- Feeds four air muscles from one supply through eight valves, a fill and a vent valve for each. Up to 7 bar, dry air.
- Datum (mm): centre of the underside. Room: 81×26, 13.5 high.
- Valves, 8 wide, lie on top, across x, at x ±4.4, ±13.2, ±22, ±30.8, over a 0.8 steel plate between two flat gaskets. From −x they run fill, vent, fill, vent. Each has a Ø2 muscle port at y 0 and M1.6 screws at y ±9.5.
- Second port, Ø2: fill valves take supply at y 4.5; vent valves exhaust at y −4.5, and that air must leave through the underside.
- M5 hose fittings, thread 4 long: muscles on the −y face at x ±8.8, ±26.4, z 6; supply on the −x end and a relief valve on the +x end, both at y 4.5, z 6.
- Held from below by M3 screws at (±17.6, −3).
- Five a year.

Sixteen M1.6 threads, six M5 ports and a flat sealing face call for metal. Five blocks a year are milled from 6061-T6 bar, 80 × 24 × 12 mm.

The supply and relief ports share one line, so a single 4.2 mm gallery, drilled from both ends, passes under all four fill valves. Short 2 mm holes drop into it. The vent ports go straight down through the block.

Each muscle's two valves are joined by an open slot in the top, 2.5 mm wide and 6 mm deep, which breaks into the end of that muscle's outlet bore. The lower gasket closes the slots, and the steel plate presses it down even in the 0.8 mm gaps between the valves, so no cross-drilling has to be plugged. The thinnest wall between a slot and the gallery is 1.15 mm, ample at 7 bar.

The M3 holes come up between the slots and stop about 5 mm below the valve face.

The model, in build123d:

```python
"""Manifold."""

from build123d import *

BASE, TOP = (Align.CENTER, Align.CENTER, Align.MIN), (Align.CENTER, Align.CENTER, Align.MAX)
PORT_D = 5
MANIFOLD_L = 80
MANIFOLD_W = 24
MANIFOLD_H = 12
VALVE_PITCH = 8.8
VALVE_PORT, VALVE_PORT_D, VALVE_SCREW, VALVE_TAP, VALVE_DRILL, VALVE_DEEP = 4.5, 2, 9.5, 4.6, 1.25, 5.6
VALVE_X = [(k - 3.5) * VALVE_PITCH for k in range(8)]  # fill, vent, fill, vent ...
OUTLET_X = [(a + b) / 2 for a, b in zip(VALVE_X[::2], VALVE_X[1::2])]
GALLERY_D, GALLERY_Z, OUTLET_DEEP, PORT_TAP, LINK_W, LINK_DEEP = 4.2, 6, 11.5, 6, 2.5, 6
MOUNTS, MOUNT_TAP, MOUNT_DRILL, MOUNT_DEEP = [(-2 * VALVE_PITCH, -3), (2 * VALVE_PITCH, -3)], 5, 2.5, 6.2
DRILL_POINT = 0.3  # of the diameter, at 118 degrees


def valve_ports(k):
    """A fill valve joins the supply to its muscle; a vent valve joins the muscle to the open air."""
    return [(VALVE_X[k], 0), (VALVE_X[k], -VALVE_PORT if k % 2 else VALVE_PORT)]


VALVE_SCREWS = [(x, side * VALVE_SCREW) for x in VALVE_X for side in (-1, 1)]
OUTLETS = [Plane((x, -MANIFOLD_W / 2, GALLERY_Z), (1, 0, 0), (0, -1, 0)) for x in OUTLET_X]
INLET, RELIEF = [Plane((side * MANIFOLD_L / 2, VALVE_PORT, GALLERY_Z), (0, 1, 0), (side, 0, 0)) for side in (-1, 1)]


def drilled(d, depth):
    """A hole with the drill's point, down from z = 0."""
    with BuildPart(mode=Mode.PRIVATE) as hole:
        Cylinder(d / 2, depth, align=TOP)
        with Locations((0, 0, -depth)):
            Cone(0, d / 2, DRILL_POINT * d, align=TOP)
    return hole.part


valve_hole, mount_hole, outlet_hole = drilled(VALVE_DRILL, VALVE_DEEP), drilled(MOUNT_DRILL, MOUNT_DEEP), drilled(GALLERY_D, OUTLET_DEEP)
with BuildPart() as block:
    Box(MANIFOLD_L, MANIFOLD_W, MANIFOLD_H, align=BASE)
    with Locations(INLET):  # supply gallery
        Cylinder(GALLERY_D / 2, MANIFOLD_L, align=TOP, mode=Mode.SUBTRACT)
    with Locations(OUTLETS):
        add(outlet_hole, mode=Mode.SUBTRACT)
    with Locations(INLET, RELIEF, *OUTLETS):  # M5 ports
        Cylinder(PORT_D / 2, PORT_TAP, align=TOP, mode=Mode.SUBTRACT)
    with BuildSketch(Plane.XY.offset(MANIFOLD_H)):  # each link joins a muscle's two valves to its outlet
        with Locations([(x, 0) for x in OUTLET_X]):
            SlotCenterToCenter(VALVE_PITCH, LINK_W)
    extrude(amount=-LINK_DEEP, mode=Mode.SUBTRACT)
    for k in range(len(VALVE_X)):
        with Locations((*valve_ports(k)[1], MANIFOLD_H)):
            Cylinder(VALVE_PORT_D / 2, MANIFOLD_H if k % 2 else MANIFOLD_H - GALLERY_Z, align=TOP, mode=Mode.SUBTRACT)
    with Locations([(x, y, MANIFOLD_H) for x, y in VALVE_SCREWS]):  # M1.6
        add(valve_hole, mode=Mode.SUBTRACT)
        Cylinder(0.8, VALVE_TAP, align=TOP, mode=Mode.SUBTRACT)
    with Locations([Plane((x, y, 0), z_dir=(0, 0, -1)) for x, y in MOUNTS]):  # M3
        add(mount_hole, mode=Mode.SUBTRACT)
        Cylinder(1.5, MOUNT_TAP, align=TOP, mode=Mode.SUBTRACT)

result = block.part
```
